At the front of a tracked machine, one member across the full width holds up the electrics shelf's rails and gives the hood's side panels something to fasten to; the yearly need is 300. Measured from the centre plane and the ground, it is carried by two 12 mm uprights centred at y ±64, meets the front ends of two rails at x 430, y ±255, whose tops lie at z 465, and ends in 8 mm thick threaded pieces that touch the panels at y ±388 on the axis x 445, z 450. A person leaning on the hood puts 500 N on one end and the shelf adds 100 N at each rail; a cylinder's base plate lies above at z 466, a turning shaft reaches up to z 410, and damp air gets in.

Beyond the uprights this is a cantilever. At their outer face, y 70, the moment is 500 × 0.318 + 100 × 0.185 = 178 N m.

Box tube of 30 × 30 × 3 mm in S235 has a section modulus of about 2,500 mm³, so it sees 71 MPa. Centred at z 450, its top lies at 465, level with the shelf's rails and 1 mm below the base plate. A taller tube on that centre would foul the plate.

One straight length of 760 mm runs through both uprights, so the tube has no splice where the moment is greatest. Its welds to the uprights do lie there, but 71 MPa is under a third of S235's yield of 235 MPa. The end pieces fill the remaining 8 mm on each side and close the tube except at their M8 threads, which run right through. Damp air can reach the bare steel inside there, so cavity wax must be sprayed in through the threads after coating. It is sawn square, needs no holes, and is welded and powder coated with the chassis.

CAD program (CadQuery, mm):

```python
"""Front tube. Its length lies along z, across the machine, and y is up; the origin is the brief's point x 445, y 0, z 450."""

import cadquery as cq

TUBE_WALL = 3
UPPER_TUBE = 30
PLUG_T = 8
COVER_T = 2
BODY_W = 780
COVER_Y = BODY_W / 2 - COVER_T


def box_tube(width, height, length):
    outer = cq.Workplane("XY").box(width, height, length).edges("|Z").fillet(TUBE_WALL + 1)
    bore = (
        cq.Workplane("XY")
        .box(width - 2 * TUBE_WALL, height - 2 * TUBE_WALL, length)
        .edges("|Z")
        .fillet(1)
    )
    return outer.cut(bore)


result = box_tube(UPPER_TUBE, UPPER_TUBE, 2 * (COVER_Y - PLUG_T))
```
